- Guards fingers from a toothed belt on the back of a desktop router, and carries a home switch. 500 a year, in plain view.
- Datum: the rear plate's outer face, midway between two screw axes; x right as seen from the front, z up, y away from the plate.
- Pulleys 16 across at (±181, 0) and (-136, -14); the last moves 2 down for tension. Idlers 16 across at (-153, -11.5) and (-119, -11.5). All end within y 18.
- Four spacers, 20 long with M3 threads, stand at (±169, 0) and (±169, -18).
- The switch's angle bracket needs M3 fixings at (185.5, 9) and (185.5, 17). Switch and bracket reach up to z 21 and out to x 203.
- Its two cores pass out at (200, 16) and (200, 0) and in again at (156, -1), in grommets for 6 mm holes.
- Sockets below must stay free: x -95 to 62, under z -10.
- Stock may overhang the bed at z 19 between x ±156.

A guard this long has to be light, stiff and presentable. We cut it from 1.5 mm 5052 aluminium, which bends without cracking and welds well, and powder coat it. The main sheet has one bend: a wall 20 mm off the plate, on the four spacers, and a flange that closes the top. A strip welded along the wall's edge closes the rest.

The flange's top is at z 11. That clears the pulleys by 1.5 mm inside and stays 8 mm under overhanging stock. It ends at x 180, because the switch and its bracket need the room beyond, so the outer half of the right-hand pulley lies beyond it. There the wall rises as an ear to z 24.5 and hides them, and the strip closes the space above them.

The lower edge follows what it guards. It is at z -26.5 at both ends, where the inside of the strip is 1 mm below the motor's pulley at its lowest setting. In between it rises to z -9.5, which covers the belt and leaves the sockets free. The free edges of wall and strip are broken by 0.3 mm after welding, since hands reach under them for the plugs.

Wall and flange alone would not guard those hands. They leave the cover open underneath and at both ends, 20 mm wide, and above the outer half of the right-hand pulley. A finger could get in to where the belt runs between the idlers and the motor's pulley, and to the right-hand pulley, which could draw it against the flange's end or the switch's bracket. So a strip of the same sheet, 17 mm wide, is bent to follow the wall's edge and welded to its inner face, flush with the edge. It runs from the flange's left end down, along the bottom, up the right end, over the ear and down to the flange's right end. That last leg stands at x 178.5 to 180, clear of the switch's bracket, which begins at x 181. Both ends stop 1.5 mm short of the flange. The weld is dressed flush, so that over the sockets nothing hangs below z -9.5.

The strip reaches from the wall to y 3. At its lowest setting the motor's pulley is only 2.5 mm behind the strip's outside. ISO 13857 allows a slot of up to 4 mm there, but wants 10 mm of distance behind one of 5 mm. Three screw heads on the plate, at (±181, -28) and (181, 28), stand 3.75 mm high with their washers, and notches in the strip clear them by 1.25 mm.

The closed end leaves no room for a key at the switch's screws, so the switch is set on its bracket before the bracket goes into the cover.

The part in OpenSCAD (millimetres):

```openscad
// Belt cover. y = 0 is the rear plate's outer face, z = 0 the Y screws' axis. The strip is welded to the wall and the seam dressed flush; then the free edges of both are broken.

$fn = 96;
eps = 0.01;

clear = 3.4;  // M3 clearance holes
guard_t = 1.5;
guard_gap = 20;
guard_play = 0.3;
guard_top = 11;
guard_waist = -9.5;
guard_bottom = -26.5;
guard_left = -192.5;
guard_flange_end = 180;
guard_right = 209;
guard_ear_top = 24.5;
guard_cut = [-105, 146];
guard_spacers = [for (s = [-1, 1], z = [0, -18]) [s * 169, z]];
guard_grommets = [[200, 16], [200, 0], [156, -1]];
grommet_hole = 6;
angle_screws = [[185.5, 9], [185.5, 17]];
guard_fold = guard_top - 2 * guard_t;
strip_gap = 3;  // from the plate to the strip, too narrow for a fingertip
plate_heads = [[-181, -28], [181, -28], [181, 28]];  // screw heads on the plate
notch_w = 14;  // the strip's notches over them
notch_gap = 5;
guard_edge = [  // rounded as the strip is bent
    [guard_left, guard_bottom, 2 * guard_t],
    [guard_cut[0] - 10, guard_bottom, 2 * guard_t],
    [guard_cut[0], guard_waist, guard_t],
    [guard_cut[1], guard_waist, guard_t],
    [guard_cut[1] + 10, guard_bottom, 2 * guard_t],
    [guard_right, guard_bottom, 2 * guard_t],
    [guard_right, guard_ear_top, 2 * guard_t]
];

function xy(c) = [c[0], c[1]];
function unit(v) = v / norm(v);

// Points of an arc of radius r that rounds the corner p between a and b.
function corner_arc(a, p, b, r) =
    let (
        u = unit(p - a),
        v = unit(b - p),
        turn = atan2(cross(u, v), u * v),
        s = sign(turn),
        centre = p - u * r * tan(abs(turn) / 2) + s * r * [-u[1], u[0]],
        from = atan2(-s * u[0], s * u[1]),
        n = ceil($fn * abs(turn) / 360)
    )
    [for (i = [0:n]) centre + r * [cos(from + turn * i / n), sin(from + turn * i / n)]];

// A face through corners [x, y] or [x, y, radius].
module outline(corners) {
    n = len(corners);
    polygon([
        for (i = [0:n - 1])
            let (c = corners[i], r = len(c) > 2 ? c[2] : 0)
            each r > 0
                ? corner_arc(xy(corners[(i + n - 1) % n]), xy(c), xy(corners[(i + 1) % n]), r)
                : [xy(c)]
    ]);
}

// Section of a sheet that lies to the left of points, bent with an inside radius of one thickness.
module folded(points, t) {
    last = len(points) - 1;
    runs = [for (i = [0:last - 1]) unit(points[i + 1] - points[i])];
    before = [for (i = [0:last]) runs[max(i - 1, 0)]];
    after = [for (i = [0:last]) runs[min(i, last - 1)]];
    turns = [for (i = [0:last]) cross(before[i], after[i])];
    near = [
        for (i = [0:last])
            let (r = abs(turns[i]) < 1e-6 ? 0 : turns[i] > 0 ? 2 * t : t)
            [points[i][0], points[i][1], r]
    ];
    far = [
        for (i = [last:-1:0])
            let (
                a = before[i],
                b = after[i],
                inner = points[i] + [-a[1] - b[1], a[0] + b[0]] * (t / (1 + a * b)),
                r = abs(turns[i]) < 1e-6 ? 0 : turns[i] > 0 ? t : 2 * t
            )
            [inner[0], inner[1], r]
    ];
    outline(concat(near, far));
}

// Extrudes a section drawn in y, z along X.
module prism_x(start, end) {
    translate([start, 0, 0])
        rotate([90, 0, 90])
            linear_extrude(height = end - start)
                children();
}

// Extrudes a section drawn in x, z along Y.
module prism_y(start, end) {
    translate([0, end, 0])
        rotate([90, 0, 0])
            linear_extrude(height = end - start)
                children();
}

// Round holes through the wall.
module holes(places, d) {
    prism_y(guard_gap - eps, guard_gap + guard_t + eps)
        for (p = places)
            translate(p)
                circle(d = d);
}

module belt_cover_wall() {
    end = guard_flange_end;
    fold = guard_fold;
    outline(concat(
        [[guard_left, fold]],
        guard_edge,
        [
            [end + 4, guard_ear_top],
            [end + 2, guard_ear_top - 2],
            [end + 2, fold - 2, 0.9],
            [end, fold - 2, 0.9],
            [end, fold]
        ]
    ));
}

// Section of the strip along the wall's edge; its ends stop one thickness short of the flange.
module belt_cover_strip() {
    leg = guard_flange_end - guard_t;
    folded(concat(
        [[guard_left, guard_fold]],
        [for (c = guard_edge) xy(c)],
        [[leg, guard_ear_top], [leg, guard_top + guard_t]]
    ), guard_t);
}

difference() {
    union() {
        prism_y(guard_gap, guard_gap + guard_t)
            belt_cover_wall();
        prism_x(guard_left, guard_flange_end)
            folded([
                [guard_play, guard_top - guard_t],
                [guard_gap, guard_top - guard_t],
                [guard_gap, guard_fold - 1]
            ], guard_t);
        prism_y(strip_gap, guard_gap)
            belt_cover_strip();
    }
    prism_y(0, notch_gap)
        for (p = plate_heads)
            translate(p)
                square(notch_w, center = true);
    holes(concat(guard_spacers, angle_screws), clear);
    holes(guard_grommets, grommet_hole);
}
```
